We need the moving rear surface of a model aircraft's tailplane, which controls pitch. It spans the tailplane's full 816 mm and needs at least 0.05 m² of area. Six pinned nylon hinges hold it, 30, 200 and 370 mm to each side of the middle. Their pins lie 2 mm ahead of the surface, and their leaves are 16 mm wide, 0.8 mm thick and reach 14 mm from the pin. Each leaf has a 2.2 mm hole for a 2 mm peg, 8 mm from the pin. A 2 mm thick horn enters at mid-span, from 10 to 24 mm behind the pins; its rod pulls 30 mm below them with up to 67 N. The surface swings 25 degrees each way, in dry air at up to 17 m/s. Three are made a year.

Weight this far behind the wing upsets the aircraft's balance, so I use a flat sheet of light cedar, 3 mm thick, and laser-cut its outline. At 816 x 69 mm it has 0.056 m². Full air pressure at 17 m/s, 177 Pa, would twist it about the hinges with 0.36 N m; the rod can supply 2 N m.

The horn goes through a 2.2 x 14.2 mm slot in the middle, so both halves are driven alike. The nearest hinges, 30 mm to each side, take the rod's pull close to where it enters.

Each hinge has a 1 mm slot sawn into the middle of the thickness, 12.5 mm deep for a leaf that reaches 12 mm in. A 2.2 mm hole, 6 mm from the edge, takes a peg that locks the leaf. The corners are rounded to 1.5 mm, and paint seals the wood.

The part in CadQuery (millimetres):

```python
"""Elevator."""

import cadquery as cq

THIN_PLY = 2
PLAY = 0.2
SURFACE_T, HINGE_GAP = 3, 4
SLOT_SAW_D, SLOT_T, SLOT_DEPTH, SLOT_RUN = 32, 1, 12.5, 4  # each leaf is glued into a sawn slot in the middle of the wood
PEG_HOLE = 2.2
PEG_AT = 8
HORN_TAB = (10, 24)
TAIL_HALF = 408
ELEVATOR_W = 69
ELEVATOR_HINGES = (-370, -200, -30, 30, 200, 370)


def hinge_seats(mouths, thickness=SURFACE_T):
    """Slots and peg holes in a sheet that lies on z = 0. mouths: x, y on its edge."""
    saw_cuts = (
        cq.Workplane("XY", origin=(0, 0, (SURFACE_T - SLOT_T) / 2))
        .pushPoints([(x, y + SLOT_DEPTH - SLOT_SAW_D / 2) for x, y in mouths])
        .slot2D(SLOT_RUN + SLOT_SAW_D, SLOT_SAW_D)
        .extrude(SLOT_T)
    )
    pegs = (
        cq.Workplane("XY")
        .pushPoints([(x, y + PEG_AT - HINGE_GAP / 2) for x, y in mouths])
        .circle(PEG_HOLE / 2)
        .extrude(thickness)
    )
    return saw_cuts.union(pegs)


ELEVATOR_SLOTS = [(x, HINGE_GAP / 2) for x in ELEVATOR_HINGES]


def surface(length, width, horn_x, mouths):
    horn_slot = (
        cq.Workplane("XY")
        .center(horn_x, sum(HORN_TAB) / 2)
        .rect(THIN_PLY + PLAY, HORN_TAB[1] - HORN_TAB[0] + PLAY)
        .extrude(SURFACE_T)
    )
    return (
        cq.Workplane("XY")
        .center(0, HINGE_GAP / 2 + width / 2)
        .rect(length, width)
        .extrude(SURFACE_T)
        .edges("|Z")
        .fillet(1.5)
        .cut(horn_slot)
        .cut(hinge_seats(mouths))
    )


result = surface(2 * TAIL_HALF, ELEVATOR_W, 0, ELEVATOR_SLOTS)
```
